- Purpose: hold a touch screen in the window of a 1.5 mm sheet-steel panel, from behind and out of sight.
- Datum: the middle of the screen's flat back, z toward the viewer.
- The screen's case is 173 mm wide and 111 mm high. M4 threads in its back are at (±37.5, ±20).
- With the bezel's gasket squeezed from 3 to 2 mm, the panel's rear face is at z = 24.5. The window is 174 mm wide, and the bezel covers the panel out to x = ±93.
- The clamp goes in through a hatch of 196 x 100 mm behind the screen.
- Someone may pull at the bezel with 100 N.
- Dry, inside a closed housing; 200 a year.

The screen has threads only in its back, while the panel can be gripped only beside the window. A channel joins the two: its web lies on the screen's back, and its two legs press on the panel from behind.

The legs reach 24.5 mm forward from the screen's back. When the screws are tight the web seats on the case, and the gasket is squeezed to 2 mm whatever the torque. The clamp is 186 mm wide overall, so the legs land 3.5 to 6 mm outside the window, directly behind the bezel's rim, and the panel is pinched rather than bent. At 186 x 60 mm it also passes through the hatch.

It is laser-cut from 2.5 mm DC01, folded twice and zinc plated, as nobody sees it. A hand that pulls at one side of the bezel puts nearly all of its 100 N on the leg there, 54.25 mm from the nearest screws: 5,425 Nmm. Two holes leave 51 mm of the web on that line, so it sees 5,425 / 53 = 102 MPa, while DC01 can be counted on for a yield point of only 140. A web of 2 mm would see 5,450 / 34 = 160 MPa, 14% over that, and might stay bent. Four 4.5 mm holes take the screws.

The model, in CadQuery:

```python
"""Screen clamp. Screwed to the screen's back."""

import cadquery as cq

SIDES = (1, -1)
CLEAR = {3: 3.4, 4: 4.5, 5: 5.5, 6: 6.6, 8: 9}  # clearance holes, ISO 273 medium


def corners(a, b):
    """The four corners of a pattern, a and b from its middle."""
    return [(i * a, j * b) for i in SIDES for j in SIDES]


skin = 1.5
screen_case, screen_screws = (173, 111, 28), corners(37.5, 20)
clamp_w = 186
clamp_h = 60
clamp_t = 2.5  # a pull at one side of the bezel could leave 2 mm bent
gasket_fitted = 2

leg = screen_case[2] - gasket_fitted - skin

inside = (
    cq.Workplane("XY")
    .box(clamp_w - 2 * clamp_t, clamp_h, leg, centered=(True, True, False))
    .edges("|Y and <Z")
    .fillet(clamp_t)
)

clamp = (
    cq.Workplane("XY")
    .box(clamp_w, clamp_h, leg + clamp_t, centered=(True, True, False))
    .translate((0, 0, -clamp_t))
    .edges("|Y and <Z")
    .fillet(2 * clamp_t)
    .cut(inside)
    .pushPoints(screen_screws)
    .hole(CLEAR[4])
)

result = clamp
```
